Where a 3 mm fibre cable leaves a transceiver plug, this sleeve must spread sideways bending, as the cable may not be bent tighter than 30 mm radius. Two housing halves close round its front end in a groove 7.3 mm in diameter and 1.4 long, with flats 6.5 apart, followed by a 6 mm exit; from the groove's front, a crimped ring 4.34 mm across its corners fills the middle to 7.2, and a handle crosses 2.75 above the cable's axis from 34.4 on. The cable's own anchor takes the lengthwise pull. Plan for 100,000 pieces a year and a case at up to 70 °C.

Bending should begin gently and spread over a length, which asks for a soft part that grows more flexible towards its tip. I mould it in TPE round a core pin that draws out at the flange.

The flange is 7.2 mm across and 1.4 thick, with flats 6.4 apart, so the housing holds it and keeps it from turning. Behind it the sleeve is 6 mm in diameter, then tapers to 4.6 at the tip, 39.5 mm from the front. Where the handle begins to cross, the radius is down to 2.44 mm, 0.3 below it.

The bore is at least 4.4 mm over the ring and narrows to 3.1 at the tip, a sliding fit on the cable.

Nine pairs of 0.8 mm slots, each a quarter turn from the last, leave two webs 2.5 mm wide. They close only at roughly 16 to 21 mm radius, so the sleeve eases bends but does not enforce the 30 mm limit.

The part in OpenSCAD (millimetres):

```openscad
// Boot. Along x, about its own axis; its front, at the groove's front, lies at x = 70.5.

$fn = 96;

WIDTH = 18.35;
CABLE_D = 3;
BOOT_D = 6;
BOOT_TIP_D = 4.6;
BOOT_TAPER_X = 84;
BOOT_END = 110;
SLOTS = 9;
SLOT_X = 85;
SLOT_PITCH = 2.8;
SLOT_W = 0.8;
SLOT_WEB = 2.5;
BOOT_X = 70.5;
BOOT_FLANGE_D = 7.2;
BOOT_FLANGE_L = 1.4;
BOOT_FLATS = 6.4;
ANCHOR_X = 66.1;
ANCHOR_FLANGE_L = 1.2;
GLAND_W = 1.3;
COLLAR_L = 0.6;
BARREL_L = 4.3;
TAIL_L = 4.2;
RING_TUBE = 4.3;
BARREL_Z = ANCHOR_FLANGE_L + GLAND_W + COLLAR_L;
RING_L = BARREL_L + TAIL_L;
RING_X = ANCHOR_X + BARREL_Z;

eps = 0.01;

// Bore line as [radius, x]: wide over the crimp ring, then a sliding fit on the jacket.
function boot_bore() =
    let (step = RING_X + RING_L + 1)
    [
        [RING_TUBE / 2 + 0.15, BOOT_X],
        [RING_TUBE / 2 + 0.05, step],
        [CABLE_D / 2 + 0.2, step + 1],
        [CABLE_D / 2 + 0.05, BOOT_END]
    ];

// Outer line as [radius, x], from the tip back to the flange.
function boot_skin() =
    let (neck = BOOT_X + BOOT_FLANGE_L)
    [
        [BOOT_TIP_D / 2, BOOT_END],
        [BOOT_D / 2, BOOT_TAPER_X],
        [BOOT_D / 2, neck],
        [BOOT_FLANGE_D / 2, neck],
        [BOOT_FLANGE_D / 2, BOOT_X]
    ];

module slot() {
    translate([-SLOT_W / 2, -BOOT_D / 2, SLOT_WEB / 2])
        cube([SLOT_W, BOOT_D, BOOT_D]);
}

module boot() {
    difference() {
        // Two flats on the flange keep the boot from turning
        intersection() {
            rotate([0, 90, 0])
                rotate_extrude()
                    polygon(concat(boot_skin(), boot_bore()));
            cube([2 * (BOOT_END + eps), WIDTH, BOOT_FLATS], center = true);
        }
        // Pairs of slots, each a quarter turn from the last, let it bend
        for (n = [0 : SLOTS - 1], turn = [0, 180])
            translate([SLOT_X + n * SLOT_PITCH, 0, 0])
                rotate([90 * (n + 1) + turn, 0, 0])
                    slot();
    }
}

boot();
```
